- Closes the underside and flanks of the nozzle box on a spray lance, against stones and knocks.
- Datum: the box's rear edge, on the lance's centre line, at the floor's upper face. x runs forward.
- Rear: a block with M3 threads at x = 15, 20 mm to each side.
- Four posts 6 mm in diameter, with M3 threads, at x = 96 and 148, 22 mm to each side.
- The roof's underside is 37 mm up; the roof is 56 mm wide.
- The nozzle turns 45° each way about an upright axis at x = 160. Its head is 18 mm wide and reaches 35 mm ahead of that axis.
- A moving link inside comes within 0.7 mm of the floor.
- Must come off to reach the link. 150 a year.

This is a tray of 1.5 mm 5052-H32, cut flat and bent up along two sides. Six 3.4 mm holes meet the block and posts, so the moving link is bare after six screws. The four holes for the posts end only 1.3 mm from where the bends start, and bending would pull them oval. Drill those four after bending; the two at the rear are cut in the flat.

The sides stand from x = 31 to 160 and stop at the nozzle's axis. Swung to 45°, the corner of its head is 31 mm off the centre line, and sides running further forward would be in its way.

Toward the rear, the sides start 1 mm ahead of the block, which ends at x = 30. Sides that started just behind the posts, at x = 90, would leave 60 mm of each flank open, and stones could reach the link and its servo. The servo reaches 25.5 mm off the centre line, which leaves 1 mm to the side's inner face.

Outside, the tray is 56 mm wide like the roof. The posts just clear the 1.5 mm inside bend radius. The sides end 0.3 mm below the roof, so the floor seats on its posts and not on its edges.

The rear tail stays flat and is 49 mm wide. That is just inside the bend lines, so the bends need no relief cuts.

The model, in OpenSCAD:

```openscad
// Tip floor. Here x = 1260 is the box's rear edge, the brief's x = 0; y and z are as in the brief.

$fn = 96;
eps = 0.01;

CLEAR_3 = 3.4;
TIP_X = 1260;
TIP_W = 56;
TIP_Z = [-22.5, 14.5];
TIP_SIDE_X = 1291;  // 1 ahead of the rear block
FLOOR_T = 1.5;
TIP_SCREWS = [for (s = [1, -1]) [TIP_X + 15, s * 20]];
TIP_POSTS = [for (x = [1356, 1408], s = [1, -1]) [x, s * 22]];
FLOOR_SIDE_H = TIP_Z[1] - TIP_Z[0] - 0.3;
FLOOR_TAIL_W = 49;
SWIVEL_X = 1420;

// A rectangle from bottom to top, centred across, with its lower corners rounded.
module round_bottomed(width, bottom, top, radius) {
    hull() {
        for (s = [1, -1])
            translate([s * (width / 2 - radius), bottom + radius])
                circle(radius);
        translate([-width / 2, bottom + radius])
            square([width, top - bottom - radius]);
    }
}

module u_profile() {
    difference() {
        round_bottomed(TIP_W, -FLOOR_T, FLOOR_SIDE_H, 2 * FLOOR_T);
        round_bottomed(TIP_W - 2 * FLOOR_T, 0, FLOOR_SIDE_H + 1, FLOOR_T);
    }
}

difference() {
    union() {
        translate([TIP_SIDE_X, 0, 0])
            rotate([90, 0, 90])
                linear_extrude(SWIVEL_X - TIP_SIDE_X)
                    u_profile();
        // The tail runs on into the floor of the U.
        translate([TIP_X, -FLOOR_TAIL_W / 2, -FLOOR_T])
            cube([TIP_SIDE_X - TIP_X + 1, FLOOR_TAIL_W, FLOOR_T]);
    }
    for (p = concat(TIP_SCREWS, TIP_POSTS))
        translate([p[0], p[1], -FLOOR_T - eps])
            cylinder(d = CLEAR_3, h = FLOOR_T + 2 * eps);
}
```
